- Seals a round cast cover to its housing against coolant and 1 m of water.
- Datum: the centre of the cover.
- The cover's recess is Ø209.6 and 0.8 mm deep when closed. Metal contact outside the recess fixes that gap.
- The housing's rim is 5 mm wide, from Ø202 to Ø212.
- Eight M4 screws pass on a 196 mm circle, every 45°, each over a boss of Ø12 that joins the rim on its inside.
- The cover is taken off for service, often overhead, and the seal must not fall out.
- 1,000 a year.

The gap is fixed at 0.8 mm, so the sheet's thickness sets the squeeze. NBR of 1 mm is pressed by 20 %, and it stands oil and coolant. A self-adhesive back holds it in the cover during service.

The outline follows the metal beneath it. A band from Ø201 to Ø208.8 lies on the rim, with 0.4 mm of play to the recess. At each screw a round eye of 5.6 mm radius covers the boss and surrounds a 4.5 mm hole, so water that creeps down a screw is stopped there too.

Where eye and band meet, the inner corners are rounded by 2 mm, because a narrow rubber band tears from a sharp notch. A steel-rule die cuts the whole outline and all the holes in one stroke.

CAD program (CadQuery, mm):

```python
"""Shoulder cover gasket."""

import math
import cadquery as cq

WALL = 5
GASKET_T = 1
STOP_LIP = 1.2
CLEAR = {2.5: 2.9, 3: 3.4, 4: 4.5, 5: 5.5, 6: 6.6, 8: 9, 12: 14}
BOSS_R = 6
SHOULDER_LID = dict(r=106, bolts=98, pairs=[(0, 45), (90, 135), (180, 225), (270, 315)])


def polar(r, degrees):
    return r * math.cos(math.radians(degrees)), r * math.sin(math.radians(degrees))


def lid_spots(lid):
    return [polar(lid["bolts"], a) for pair in lid["pairs"] for a in pair]


lid = SHOULDER_LID
inner_r = lid["r"] - WALL - 0.5

bosses = cq.Workplane("XY").pushPoints(lid_spots(lid)).circle(BOSS_R - 0.4).extrude(GASKET_T)

result = (
    cq.Workplane("XY")
    .circle(lid["r"] - STOP_LIP - 0.4)
    .circle(inner_r)
    .extrude(GASKET_T)
    .union(bosses)
    # corners where the bosses meet the inner edge of the ring
    .edges("|Z")
    .filter(lambda e: abs(math.hypot(e.Center().x, e.Center().y) - inner_r) < 0.01)
    .fillet(2)
    .faces(">Z")
    .workplane(origin=(0, 0, 0))
    .pushPoints(lid_spots(lid))
    .hole(CLEAR[4])
)
```
